This part joins a robot's elbow drive to its forearm tube. The drive's axis crosses the tube's axis at right angles. Distances are from that crossing.

- Drive: mounting face 15 mm to one side, with its 47 mm nose pointing away and its 58 mm body lying back across the tube's axis. Six M3 screws on a 52.5 mm circle enter from the nose side.
- Tube: 52 mm outside, 1.5 mm wall, beginning 41 mm down. Four M3 screws at 45 degrees, 47.5 mm down.
- A printed sleeve, 30.4 mm in inner radius, slides over the drive. One screw from inside the tube holds it, 4 mm off the tube's axis, on the side away from the nose.
- Peak torque: 34 N m. The arm swings at every stride and may hit the ground in a fall.
- 120 a year.

The drive's mounting face is 15 mm to one side of the tube's axis, so the holder is a ring on the nose with a stem that runs straight down to a foot on the tube. I mill it from a block of 7075.

The ring is 6 mm thick and 60 mm across, which just fits the sleeve. Its 47 mm bore centres the drive. At 34 N m each of the six screws carries 34 / (6 × 0.02625) = 216 N.

A 6 mm stem alone would flex sideways. Below the drive it therefore runs on as a cradle, 12 mm further along the body and 0.2 mm clear of it, which makes the stem 18 mm deep there.

The foot is a 52 mm flange, level with the tube's outside, and a 13 mm long spigot, 48.7 mm across, for its bore. The spigot is hollowed to a 5 mm wall, which holds the M3 threads. Its 6 mm floor takes the sleeve's screw.

CAD program (build123d, mm):

```python
"""Elbow drive holder. A ring on the drive's nose, a stem that runs on as a cradle under the drive, and a spigot for the tube"""

import math
from typing import NamedTuple
from build123d import *

SHOULDER_TILT = 15
SHOULDER_REACH = 77  # pitch drive's hub to the roll axis
UPPER_ARM = 250
ELBOW_FORWARD = 15
RANGES = {"hip roll": (-25, 25), "hip yaw": (-30, 30), "hip pitch": (-90, 90), "knee": (0, 135), "ankle pitch": (-30, 50), "ankle roll": (-20, 20),
          "shoulder pitch": (-150, 150), "shoulder roll": (-10, 120), "arm twist": (-90, 90), "elbow": (0, 130)}
TUBE_PLAY = 0.3
LEAD = 0.5  # lead-in chamfer
CLEARANCE = {2: 2.4, 3: 3.4, 4: 4.5, 5: 5.5, 6: 6.6, 8: 8.8}


class Driver(NamedTuple):
    """One size of driver board, with its wires and its supply lead: 48 V, ground, and a CAN pair out and back."""

    name: str
    diameter: float
    circle: float  # of its screws
    room: float  # under the cover
    phases: tuple  # the wires' holes: size, pitch and row
    supply: tuple  # where 48 V and ground come in, and go on
    wire: tuple  # mm2 of a phase or supply wire, its diameter in PTFE, and its hole in the end shield
    lead: float  # over the sheath
    plug: tuple  # diameter, length, nose, amperes, the poles' diameter


MEDIUM_DRIVER = Driver("Medium", 68, 62, 8.5, (3, 14, -26.5), ((22, -3), (22, 3), (20, 9), (16.5, 15)), (2.5, 2.8, 6.5), 7, (14, 21, 10, 50, 4))
SMALL_DRIVER = Driver("Small", 48, 42, 7, (2.15, 9, -18.75), ((14.5, -2.5), (14.5, 2.5), (13, 7.5), (8, 9)), (1.5, 2, 4.5), 5, (10, 13, 7, 30, 2.5))


class Drive(NamedTuple):
    """One size of joint module. Its axis is z, its hub's face lies on z = 0, and all else lies below."""

    name: str
    ratio: int
    motor: tuple  # stator's diameter, stack, length over the windings, stator's bore, rotor's bore, bare rim, slots
    rating: tuple  # rated N m, peak N m, rpm, grams of the stator, grams of the rotor
    bearing: tuple  # crossed rollers: bore, outside, width, static kN, grams of the outer and of the inner ring
    gears: tuple  # length, grams, diameter of the drive pins, centre screw, its length
    teeth: tuple  # width of the output stage and of the fast one; peak N m, at which the flanks see 1500 MPa
    hub: tuple  # flange's diameter and thickness, screw circle, thread, recess, shoulder, seal's outside
    mount: tuple  # screw circle, thread, collar ahead of the bulkhead, the thread's depth
    shell: tuple  # diameters of the collar, the body and the rear rim; thread of the board's screws
    shaft: tuple  # rotor bearings' number, bore and outside; the sun's shank
    board: Driver

    nose = property(lambda d: d.bearing[1] + 6)
    z_nose = property(lambda d: -d.hub[1] - 0.5)
    z_bearing = property(lambda d: d.z_nose - LOCK_RING)
    z_gears = property(lambda d: d.z_bearing - d.bearing[2])
    z_bulkhead = property(lambda d: d.z_gears - d.gears[0])
    z_mount = property(lambda d: d.z_bulkhead + d.mount[2])
    z_motor = property(lambda d: d.z_bulkhead - BULKHEAD)
    z_stack = property(lambda d: d.z_motor - 1 - (d.motor[2] - d.motor[1]) / 2)
    z_shield = property(lambda d: d.z_motor - d.motor[2] - 2)
    z_rim = property(lambda d: d.z_shield - SHIELD / 2)
    z_board = property(lambda d: d.z_shield - SHIELD)
    z_end = property(lambda d: d.z_board - d.board.room - COVER_WALL)
    z_front_bearing = property(lambda d: d.z_bulkhead - 0.8)
    z_rear_bearing = property(lambda d: d.z_shield + SHIELD_DISH + WAVE_SPRING[0])
    z_notch = property(lambda d: d.z_board - d.board.room / 2)
    cover_circle = property(lambda d: (d.motor[0] + d.shell[2]) / 2)
    cover_screw = property(lambda d: 3 if d.shell[2] - d.motor[0] > 12 else 2)
    tail = property(lambda d: d.shaft[1] - 2)
    pin_circle = property(lambda d: d.bearing[0] - d.gears[2] - 4)
    z_joint = property(lambda d: d.z_gears + CARRIER_STUB)
    z_planets = property(lambda d: d.z_gears - CARRIER_PLATES[0])
    rated = property(lambda d: round(d.rating[0] * d.ratio * GEAR_EFFICIENCY))
    peak = property(lambda d: round(d.rating[1] * d.ratio * GEAR_EFFICIENCY))
    speed = property(lambda d: round(d.rating[2] * 6 / d.ratio))


LOCK_RING = 5.5
BULKHEAD = 4.5
SHIELD = 4
COVER_WALL = 2
SHIELD_DISH = 2
WAVE_SPRING = (1, 1.5, 0.25, 1.2)
GEAR_EFFICIENCY = 0.95
CARRIER_STUB, CARRIER_PLATES = 4, (1.5, 3)  # the output carrier's journal in the bearing, its flange, and the fast stage's carrier
MEDIUM = Drive("Medium", 28, (70, 18, 28, 51, 40, 2, 18), (1.25, 3.5, 3000, 271, 112), (30, 55, 10, 8.36, 71, 49), (22, 230, 4, 5, 12), (10, 7, 115),
               (54, 6, 44, 4, 24, 36, 47), (70, 4, 13, 9.5), (78, 74, 78, 2), ("6800", 10, 19, 6), MEDIUM_DRIVER)
SMALL = Drive("Small", 30, (50, 14, 22, 35, 26, 1.6, 18), (0.42, 1.2, 3800, 112, 49), (25, 41, 8, 3.77, 30, 20), (16, 95, 3, 5, 12), (6.5, 4.5, 38),
              (38, 5, 31, 3, 9.5, 28, 35), (52.5, 3, 10, 7), (58, 58, 58, 2), ("6800", 10, 19, 6), SMALL_DRIVER)


class ArmJoint(NamedTuple):
    """Shoulder roll or elbow. The axis is y; the yoke comes from -x, and the tube leaves along -z."""

    name: str
    reach: float  # from the hub that carries the yoke
    offset: float  # of that hub along z
    root: Drive
    tube: float
    swing: tuple  # of the tube, from -z toward +x
    barrel: float
    rows: list  # the cover: x, half width, z0, z1, fullness
    posts: list  # screws between the cover's halves
    knee: float  # x at which the yoke's arm reaches its full width
    holder: tuple  # thickness of its ring, and half the width of its stem's foot


EAR_Y = (-46, -40)
DRIVE_RING_Y = EAR_Y[1] - SMALL.z_mount
ARM_COVER, ARM_TUBE_WALL, ARM_FOOT = 2, 1.5, (-38, -41, -54)
HOLDER_FLOOR, CRADLE, SLEEVE_SCREW = 6, (-3, -19), 4  # y of the cradle's end, and z of its horns in the shoulder's holder (the elbow's end at top + 11); y of the screw behind it
TWIST_HUB_Z = -190
ARM_WAY, ARM_INLET = SMALL_DRIVER.plug[0] + 1, 20  # what a lead's plug passes through; y at which a lead enters the upper arm
SHOULDER = ArmJoint("Shoulder", SHOULDER_REACH, 0, MEDIUM, 62, tuple(a - SHOULDER_TILT for a in RANGES["shoulder roll"]), 34,
                    [(-92, 37, -37, 37, 2), (-74, 42, -40, 40, 2.4), (-46, 51, -42, 42, 3.3), (0, 52, -43, 43, 3.4)], [(-54, 31), (-60, -30)], -44, (8, 20))
ELBOW = ArmJoint("Elbow", UPPER_ARM + TWIST_HUB_Z, ELBOW_FORWARD, SMALL, 52, tuple(90 - a for a in RANGES["elbow"][::-1]), 32,
                 [(-63, 32, -17, 47, 2), (-49, 42, -25, 47, 2.7), (-29, 51, -34, 43, 3.5), (0, 52, -38, 38, 3.6)], [(-30, 35)], -28, (6, 14.5))
X, Y, Z = Vector(1, 0, 0), Vector(0, 1, 0), Vector(0, 0, 1)
DOWN = (Align.CENTER, Align.CENTER, Align.MAX)
CUT = Mode.SUBTRACT
ACROSS = {"x": (Plane.YZ, X), "y": (Plane.XZ, Y), "z": (Plane.XY, Z)}


def polar(radius, degrees):
    return radius * math.cos(math.radians(degrees)), radius * math.sin(math.radians(degrees))


def circle_of(diameter, count, start=0):
    return [polar(diameter / 2, start + 360 * k / count) for k in range(count)]


def belt(*wheels):
    """The face inside a belt that runs anticlockwise round wheels (u, v, radius); a negative radius bends it inward."""
    runs, edges = [], []
    for (u, v, r), (p, q, s) in zip(wheels, wheels[1:] + wheels[:1]):
        heading = math.atan2(q - v, p - u) + math.asin((r - s) / math.hypot(p - u, q - v))
        out = Vector(math.sin(heading), -math.cos(heading))
        runs.append((Vector(u, v) + out * r, Vector(p, q) + out * s, Vector(-out.Y, out.X)))
    for (start, end, heading), (following, _, _) in zip(runs, runs[1:] + runs[:1]):
        if (end - start).length > 1e-6:
            edges.append(Edge.make_line(start, end))
        if (following - end).length > 1e-6:
            edges.append(Edge.make_tangent_arc(end, heading, following))
    return Face(Wire(edges))


def outline(corners, radius=0):
    """A polygon with rounded corners; a corner (u, v, r) has a radius of its own."""
    points, wheels = [Vector(c[0], c[1]) for c in corners], []
    if sum(a.cross(b).Z for a, b in zip(points, points[1:] + points[:1])) < 0:
        return outline(corners[::-1], radius)
    for k, corner in enumerate(corners):
        a, b = (points[k - 1] - points[k]).normalized(), (points[(k + 1) % len(points)] - points[k]).normalized()
        r = corner[2] if len(corner) > 2 else radius
        centre = points[k] + (a + b) * (r / a.cross(b).length) if r else points[k]
        wheels.append((centre.X, centre.Y, math.copysign(r, b.cross(a).Z)))
    return belt(*wheels)


def rect(u0, v0, u1, v1, radius=0):
    return outline([(u0, v0), (u1, v0), (u1, v1), (u0, v1)], radius)


def disc(radius, u=0, v=0):
    return Face(Wire.make_circle(radius, Plane((u, v, 0))))


def rib(a, b, width):
    return belt((*a, width / 2), (*b, width / 2))


def slab(sketches, axis, start, end, mode=Mode.ADD):
    """Extrudes sketches along an axis: (y, z) along x, (x, z) along y, (x, y) along z."""
    plane, way = ACROSS[axis]
    faces = [f for s in (sketches if isinstance(sketches, list) else [sketches]) for f in s.faces()]
    extrude([Pos(way * min(start, end)) * (plane * f) for f in faces], abs(end - start), dir=way, mode=mode)


def spots(axis, level, points, centre=(0, 0)):
    """The points of a sketch, on the plane at that level of the axis."""
    plane, way = ACROSS[axis]
    return [plane.from_local_coords((u + centre[0], v + centre[1])) + way * level for u, v in points]


def aimed(points, way):
    """A place at each point whose -z runs along the way."""
    return [Plane(p, z_dir=-Vector(way)).location for p in points]


def drill(points, way, diameter, depth):
    with Locations(*aimed(points, way)):
        Cylinder(diameter / 2, depth, align=DOWN, mode=CUT)


def seat(points, way, diameter, depth):
    """Bores with a lead-in."""
    drill(points, way, diameter, depth)
    with Locations(*aimed(points, way)):
        Cone(diameter / 2, diameter / 2 + LEAD, LEAD, align=DOWN, mode=CUT)


def mount_holes(d):
    return circle_of(d.mount[0], 6, 30)


def turned(points, angle):
    """The points of a sketch, turned about its origin."""
    return [polar(math.hypot(u, v), math.degrees(math.atan2(v, u)) + angle) for u, v in points]


def tube_screws(radius, z):
    """Places round an arm tube, with -z toward its axis."""
    return [Plane((*polar(radius, a), z), z_dir=(*polar(1, a), 0)) for a in (45, 135, 225, 315)]


j = ELBOW

(top, flange, end), radius, (thick, stem), ring_y = ARM_FOOT, j.tube / 2, j.holder, DRIVE_RING_Y
spigot = radius - ARM_TUBE_WALL - TUBE_PLAY / 2
with BuildPart() as holder:
    shape = belt((0, 0, j.barrel - ARM_COVER), (-stem, top + 5, -5), (-stem - 0.5, top, 0), (-stem - 0.5, top - 1, 0), (stem + 0.5, top - 1, 0), (stem + 0.5, top, 0), (stem, top + 5, -5))
    slab(shape, "y", ring_y - thick, ring_y)
    slab((shape - disc(SMALL.shell[0] / 2 + 0.2)) & rect(-radius, top - 1, radius, CRADLE[1] if j is SHOULDER else top + 11), "y", ring_y, CRADLE[0])
    slab(disc(radius), "z", top, flange)
    slab(disc(spigot), "z", flange, end)
    drill([(0, 0, end)], Z, 2 * spigot - 10, top - HOLDER_FLOOR - end)
    seat([(0, ring_y, 0)], -Y, SMALL.nose, thick)
    drill(spots("y", ring_y, turned(mount_holes(SMALL), 90)), -Y, CLEARANCE[3], thick)
    drill([(0, SLEEVE_SCREW, top)], -Z, CLEARANCE[3], HOLDER_FLOOR)
    if j is SHOULDER:
        slab(rib((0, ARM_INLET), (0, radius + ARM_WAY), ARM_WAY), "z", top, end, CUT)  # the twist drive's lead is laid in before the tube goes on
    for at in tube_screws(spigot, (flange + end) / 2):
        drill([at.origin], -at.z_dir, 3, 6)

result = holder.part
```
